In our generator set's muffler the catalyst needs a seat on each side, so that no exhaust slips past it. Measure from the muffler's axis and the catalyst's middle plane.

- **Shell:** mild steel, 509 mm bore, 3 mm thick. A hatch opens half its round over 49 mm to each side of the middle plane. The catalyst comes out there sideways, so keep that width free.
- **Catalyst:** 496 diameter, 16 kg, with an open face of 470. On each face lies a soft fibre rope, between diameters 474 and 492, which seals against a flat surface 49 mm from the middle plane.
- **Load:** 500 N along the axis, when the skid is jolted at 3 g.
- **Heat:** take 600 °C until we have measured it.

Two a set, 300 a year. Hold back as little of the gas as you can.

A flat ring is enough, as the rope needs only a plane to press on. It is cut from 3 mm S235 sheet and welded into the shell, one on each side of the catalyst.

The outside is 509, the shell's bore. The hole is 450: the seat then reaches 12 mm inside the rope, in case the rope shifts, and still leaves (450 / 470)² = 92% of the catalyst's face open.

The jolt hardly loads it. The 500 N spreads over 1517 mm of rope, 13 mm from the shell: 0.33 × 13 / 1.5 = 3 MPa.

Both rings stand right at the edges of the hatch, outside the 98 mm that must stay free. There they also hold the shell round where half of it is cut away.

Mild steel grows as much per degree as the shell does. But the ring stands in the gas, while the air outside cools the shell: for each 100 °C between them the ring wants to grow 14 × 10⁻⁶ × 100 × 509 = 0.7 mm more across. That strains the weld at every start. Mild steel also scales at 600 °C. How long 3 mm lasts must be tested, and the weld checked for cracks in the same test.

The model, in OpenSCAD:

```openscad
// Catalyst ring. The x axis is the muffler's axis, and the origin is the ring's own middle.
// In the muffler that middle stands 50.5 mm from the catalyst's middle plane, one ring to each side.

$fn = 360;

MUFFLER_D = 515;
MUFFLER_T = 3;
INSIDE_D = 450;

module annulus(outside, inside) {
    difference() {
        circle(d = outside);
        circle(d = inside);
    }
}

// A ring along x, centred on the origin.
module sleeve(length, outside, inside) {
    rotate([90, 0, 90])
        linear_extrude(height = length, center = true)
            annulus(outside, inside);
}

sleeve(MUFFLER_T, MUFFLER_D - 2 * MUFFLER_T, INSIDE_D);
```
